Stirring motors ride on a beam that slides on two vertical steel rods, ⌀16. We need a soft stop for each end of each rod, 400 a year.

A rod stands 253 mm clear between two flat steel sheets. On it runs a ball bush, ⌀28 outside and 70 long, which needs 171 mm of travel. The stop sits between the bush's end and the sheet. It must stay in place on the rod without any fixing, even at the top, and must not reach past the bush's outside by more than a few millimetres.

In normal use a switch halts the drive first. The worst blow is half the beam, 2.8 kg, dropping 4 mm. The bush is lightly oiled.

The travel leaves 253 − 70 − 171 = 12 mm, so each stop is 6 mm long. That is short, but the blow is small too: 28 N × 4 mm = 0.11 J.

A plain ring of nitrile rubber takes it, and nitrile stands the bush's oil. With 415 mm² on the rod and a modulus of about 5 MPa, the ring's stiffness is 5 × 415 / 6 = 350 N/mm. It then gives about 0.8 mm.

The outside is 28 mm, the same as the bush, so the whole end face of the sleeve lands on rubber. The bore is 15 mm on a 16 mm rod. That stretch grips the rod and keeps the upper ring from sliding down.

Rings of this shape are simply cut from extruded tube, with no mould to pay for. The saw must not cut them long, since the travel leaves nothing to spare.

The model, in build123d:

```python
"""Buffer."""

from build123d import *

CHASSIS_T = 1.5
LINTEL = 370
ROOF_Z = LINTEL + CHASSIS_T
HEAD_Z = 626
STROKE = 170
GUIDE_D = 16
BEAM_TRAVEL = STROKE + 1  # the drive reaches its own stops 1 mm before the beam meets the upper buffers
GUIDE_L = HEAD_Z - CHASSIS_T - ROOF_Z
BALL_BUSH_L = 70
BUFFER_D, BUFFER_BORE, BUFFER_L = 28, GUIDE_D - 1, (GUIDE_L - BALL_BUSH_L - BEAM_TRAVEL) / 2
UPRIGHT = (Align.CENTER, Align.CENTER, Align.MIN)

with BuildPart() as buffer:
    Cylinder(BUFFER_D / 2, BUFFER_L, align=UPRIGHT)
    Hole(BUFFER_BORE / 2)

result = buffer.part
```
